- Floor of a lift-out debris basket in a pool robot. It lets dirty water in, carries 1 kg of wet leaves and swings down 90° to empty.
- Datum: middle of the inlet, at the basket frame's lower edge.
- Frame: from 36 mm ahead to 78 mm behind, ±119.5 mm sideways, corners R9, walls 2.5 mm.
- Frame's hinge lugs: 103 to 110 mm each side, for 3 mm pins 36.6 mm ahead and 3.4 mm down.
- Frame's barb at the rear: 12 mm wide, 1.5 mm proud, flat top 10.5 mm up.
- Robot's inlet chimney: 27 × 171 mm outside, top 16 mm up. The basket may arrive a little off line.
- Rests in the robot: 2.5 mm down.
- Robot's rear wall: inner face 83.3 mm behind at 25 mm up. The shut door goes down in front of it.
- A 2 mm rubber flap shuts the inlet. Its four 3.2 mm holes lie 20 mm ahead, at ±35 and ±70 mm.
- Thumb opening, wet hands. Pool water.
- 30,000 a year.

The catch bends at every emptying, and PP takes that for years in chlorinated water. Plate, inlet throat, hinge and catch are one moulding.

The plate is 2.5 mm thick and fills the height down to the rests. A low rim inside the frame's walls keeps dirt from the joint. The throat slides over the chimney with about 0.4 mm all round, and its mouth flares by 2 mm to find it. It rises 52 mm above the plate, so dirt settles beside it and the flap shuts above.

Four 3 mm pegs hold the flap. Their heads are 4.7 mm long but only 3.2 mm wide, so the rubber buttons over them.

The catch is a tongue 30 mm wide and 1.4 mm thick, with a window that hangs on the barb. With the leaves in the middle it carries about half of 10 N. Opening bends it by 1.2 mm over 11 mm, a strain near 2 %. A lip at its tip takes the thumb.

The part in build123d (millimetres):

```python
"""Basket door. The basket's floor with the inlet throat. It is hinged in front and held by one catch behind; four barbed pegs hold the flap.
Front is -x and up is +z. The brief's datum lies at x = 79, y = 0, z = 36."""

from math import acos, cos, radians, sin, tan
from build123d import *

WALL = 2.5
DRAFT, DEEP_DRAFT = 1, 0.6  # degrees: bosses and ribs; deep walls


def polar(r, angle, x=0, y=0):
    return x + r * cos(radians(angle)), y + r * sin(radians(angle))


TAIL_X = 166
INLET_X = 79
INLET_W = 22
INLET_L = 166
PIN_D = 3
BASKET_X, BASKET_Y, BASKET_Z, BASKET_CORNER = (43, 157), 119.5, 36, 9
BASKET_TOP = 187
BASKET_TOP_X = (48, 154.5)
BASKET_TOP_Y = 114.5
DOOR_Z = BASKET_Z - WALL
THROAT_Z, FLAP_T, PEG_Y, PEG_X = 88, 2, (35, 70), INLET_X - 20  # flap of 60 Shore A: it opens at 3 mbar and bears 14 when shut
PEG_D, PEG_HOLE, PEG_HEAD = 3, 3.2, (4.7, 2.6, 2.2)  # the flap is buttoned over four pegs; head: root, top, height
THROAT_STEPS, THROAT_FLARE = ((46, 1.2), (54, 0.6)), 2  # top and thickness of each step; lead-in
DOOR_HINGE = (42.4, 32.6)
KNUCKLE_R = 3.1
KNUCKLE_Y = (95.7, 103, 110)
CATCH_W = 30
CATCH_T = 1.4
CATCH_Z = (42, 46.5)
CATCH_LIP = (2.8, 12)
BARB_W = 12


def slope(angle):
    return tan(radians(angle))


def cut(*solids):
    add(list(solids), mode=Mode.SUBTRACT)


def turned(*outline):
    """A solid of revolution about z from (r, z) corners."""
    return Solid.revolve(Face(Wire.make_polygon([(r, 0, z) for r, z in outline])), 360, Axis.Z)


def post(d, root, tip, x=0, y=0, draft=DRAFT):
    """A round boss or core pin along z, d across at its tip."""
    return Pos(x, y) * turned((0, root), (d / 2 + abs(tip - root) * slope(draft), root), (d / 2, tip), (0, tip))


def rod(d, z0, z1, x=0, y=0):
    return post(d, z0, z1, x, y, draft=0)


def outline(*corners, plane=Plane.XY):
    """A closed wire through (u, v) corners; (u, v, r) is rounded by r, and (u, v, "arc") is a point on the arc between its neighbours."""
    points, path, edges = [Vector(*c[:2]) for c in corners], [], []
    for k, corner in enumerate(corners):
        here, word = points[k], corner[2] if len(corner) > 2 else 0
        if word and word != "arc":
            a, b = (points[k - 1] - here).normalized(), (points[(k + 1) % len(points)] - here).normalized()
            half = acos(a.dot(b)) / 2
            path += [(here + a * (word / tan(half)), 0), (here + (a + b).normalized() * (word / sin(half) - word), "arc"), (here + b * (word / tan(half)), 0)]
        else:
            path.append((here, word))
    for k, (here, word) in enumerate(path):
        after, next_word = path[(k + 1) % len(path)]
        if word:
            edges.append(Edge.make_three_point_arc(path[k - 1][0], here, after))
        elif not next_word:
            edges.append(Edge.make_line(here, after))
    return plane * Wire(edges)


def frame(x0, x1, y0, y1, z, r=0, grow=0):
    """A rectangle at height z with corner radius r, grown all round."""
    r = r and r + grow
    x0, x1, y0, y1 = min(x0, x1) - grow, max(x0, x1) + grow, min(y0, y1) - grow, max(y0, y1) + grow
    return outline((x0, y0, r), (x1, y0, r), (x1, y1, r), (x0, y1, r), plane=Plane.XY.offset(z))


def ruled(*wires):
    return Solid.make_loft(list(wires), ruled=True)


def rib(x0, x1, y0, y1, root, tip, r=0, draft=DRAFT):
    """A block along z with these sizes at its tip, wider at its root."""
    return ruled(frame(x0, x1, y0, y1, root, r, abs(tip - root) * slope(draft)), frame(x0, x1, y0, y1, tip, r))


def block(x0, x1, y0, y1, z0, z1, r=0):
    return Solid.extrude(Face(frame(x0, x1, y0, y1, z0, r)), (0, 0, z1 - z0))


def across(corners, y0, y1):
    """An (x, z) outline drawn from y0 to y1."""
    return Solid.extrude(Face(outline(*corners, plane=Plane.XZ.offset(-y0))), (0, y1 - y0, 0))


def both(*solids):
    """Features of the right side, and their mirror images on the left."""
    return [*solids, *(s.mirror(Plane.XZ) for s in solids)]


def outward(side, x, z, y=0, angle=0):
    """A place on that side with its z pointing outboard, and its x at angle from +x toward +z."""
    return Plane((x, side * y, z), x_dir=(cos(radians(angle)), 0, sin(radians(angle))), z_dir=(0, side, 0)).location


def basket_at(z, inset=0):
    """Front, rear and side of the basket at height z."""
    f = (z - BASKET_Z) / (BASKET_TOP - BASKET_Z)
    mix = lambda a, b: a + (b - a) * f
    return mix(BASKET_X[0], BASKET_TOP_X[0]) + inset, mix(BASKET_X[1], BASKET_TOP_X[1]) - inset, mix(BASKET_Y, BASKET_TOP_Y) - inset


def basket_plan(z, inset=0):
    front, rear, side = basket_at(z)
    return frame(front, rear, -side, side, z, BASKET_CORNER, -inset)


DOOR_NOTCH = DOOR_HINGE[0] + KNUCKLE_R + 0.3


def throat_plan(z, grow):
    return frame(INLET_X - INLET_W / 2, INLET_X + INLET_W / 2, -INLET_L / 2, INLET_L / 2, z, 4, 2.8 + grow - (z - DOOR_Z) * slope(DEEP_DRAFT))


def catch_face():
    """The face of the door's catch that looks at the frame, from its root up to the tip of its thumb lip."""
    x, (out, high) = BASKET_X[1] + 0.3, CATCH_LIP
    return [(x, BASKET_Z - 0.3), (x + 0.15, CATCH_Z[1] + 3), (x + 0.15 + out, CATCH_Z[1] + 3 + high)]


def catch_window(x1):
    return block(BASKET_X[1] + 0.3, x1, -BARB_W / 2 - 0.5, BARB_W / 2 + 0.5, CATCH_Z[0] - 0.1, CATCH_Z[1] + 0.1)


def throat_room(grow=0):
    return ruled(throat_plan(DOOR_Z, THROAT_FLARE + grow), throat_plan(DOOR_Z + 2 * THROAT_FLARE, grow), throat_plan(THROAT_Z, grow))


(x, z), r, (inner, lug, outer), top = DOOR_HINGE, KNUCKLE_R, KNUCKLE_Y, THROAT_Z + FLAP_T
head, point, high = PEG_HEAD
peg = turned((0, THROAT_Z), (PEG_D / 2, THROAT_Z), (PEG_D / 2, top), (head / 2, top), (point / 2, top + high), (0, top + high))
stand = rib(-head / 2, 5.5, -PEG_HOLE / 2, PEG_HOLE / 2, BASKET_Z, THROAT_Z, draft=DEEP_DRAFT)
stand += peg & block(-head, head, -PEG_HOLE / 2, PEG_HOLE / 2, THROAT_Z, top + high)
root, knee, tip = catch_face()
catch = across([(root[0] - 2, DOOR_Z), (root[0], DOOR_Z), (root[0] + CATCH_T, root[1]), (knee[0] + CATCH_T, knee[1]), (tip[0] + CATCH_T, tip[1] - 0.3),
                tip, knee, root, (root[0] - 2, root[1])], -50, 50)
knuckle = across([(x, z + r), (x - r, z, "arc"), polar(r, -65, x, z), (x + 10, DOOR_Z + 0.3), (x + 10, z + r)], inner, lug - 0.3)
with BuildPart() as door:
    add([Solid.extrude(Face(basket_plan(BASKET_Z)), (0, 0, -WALL)), ruled(throat_plan(BASKET_Z, 2), throat_plan(THROAT_Z, 2)),
         *(ruled(throat_plan(BASKET_Z, 2 + thick), throat_plan(step, 2 + thick)) for step, thick in THROAT_STEPS),
         ruled(basket_plan(BASKET_Z, WALL + 0.3),
               basket_plan(BASKET_Z + 4, WALL + 0.8)) - ruled(basket_plan(BASKET_Z, WALL + 2.3), basket_plan(BASKET_Z + 4, WALL + 2))])
    add([*both(*(Pos(PEG_X, y) * stand for y in PEG_Y), knuckle), catch & rib(0, 200, -CATCH_W / 2, CATCH_W / 2, tip[1], DOOR_Z)])
    cut(throat_room(), catch_window(TAIL_X),
        *both(block(0, DOOR_NOTCH, lug - 0.3, outer + 0.3, DOOR_Z, BASKET_Z), block(0, x + PIN_D / 2 + 0.8, outer, BASKET_Y, DOOR_Z, BASKET_Z),
              outward(1, x, z) * rod(PIN_D + 0.25, inner, lug)))

result = door.part
```
